The top plate closes a welded console safe round its lid and is the face the owner sees. Take the middle of the lid as datum, y rearward.

It rests on walls of 2.5 mm steel whose outer faces are at x = ±99 and y = -102 and 118. Round it lies a trim frame with sides at x = ±105. The frame's front edge runs from y = -106 at the corners to -110 at the middle, its rear edge from 124 to 127; corner radii are 3 mm in front and 10 mm behind.

The lid is 150 mm square with 2.5 mm corners. No gap round it may exceed 2.5 mm. As it opens, its tail reaches y = 76.05 at the level of the plate's underside. Two strips 110 mm long sit under the plate beside the opening and need 8 mm of flat.

A pull on the lid goes to other pieces. Drinks get spilt here. 3,000 a year.

Two outlines matter: the trim outside and the lid inside. The plate is 207 mm wide, with front and rear edges bowed 4 and 3 mm like the frame, which leaves 1.5 mm along each edge. Corner radii are 2 mm in front and 9 mm behind.

The opening is 153.5 mm square. That gives the lid 1.75 mm on every side, below the 2.5 allowed and with room for paint on both edges. Its corners have 4.25 mm radius, so the gap stays even round them. At the rear the moving tail still clears the edge by 0.7 mm.

The narrowest land, at the sides, is 26.75 mm, enough for the strips and the wall's weld.

The material is 2.5 mm DC01, the same steel and thickness as the walls it is welded to. It is laser cut and tumbled, then powder coated after welding.

The part in OpenSCAD (millimetres):

```openscad
// Top plate.

$fn = 96;

SHEET = 2.5;
TOP_W = 207;
TOP_FRONT = -104.5;
TOP_REAR = 122.5;
FRONT_BOW = 4;
REAR_BOW = 3;
FRONT_CORNER = 2;
REAR_CORNER = 9;
LID = 150;
LID_CORNER = 2.5;
LID_GAP = 1.75;

// One end of the plate, bowed towards +y from a chord on the x axis,
// with corner circles tangent to both the bow and the straight sides.
module bowed_end(bow, corner) {
    r = (pow(TOP_W / 2, 2) + pow(bow, 2)) / (2 * bow);
    centre_y = bow - r;
    corner_x = TOP_W / 2 - corner;
    a = asin(corner_x / (r - corner));

    polygon([
        for (i = [0:$fn])
            let (t = a * (2 * i / $fn - 1))
            [r * sin(t), centre_y + r * cos(t)]
    ]);
    for (side = [-1, 1])
        translate([side * corner_x, centre_y + (r - corner) * cos(a)])
            circle(r = corner);
}

module plate() {
    hull() {
        translate([0, TOP_FRONT])
            mirror([0, 1])
                bowed_end(FRONT_BOW, FRONT_CORNER);
        translate([0, TOP_REAR])
            bowed_end(REAR_BOW, REAR_CORNER);
    }
}

module opening() {
    offset(r = LID_CORNER + LID_GAP)
        square(LID - 2 * LID_CORNER, center = true);
}

linear_extrude(height = SHEET)
    difference() {
        plate();
        opening();
    }
```
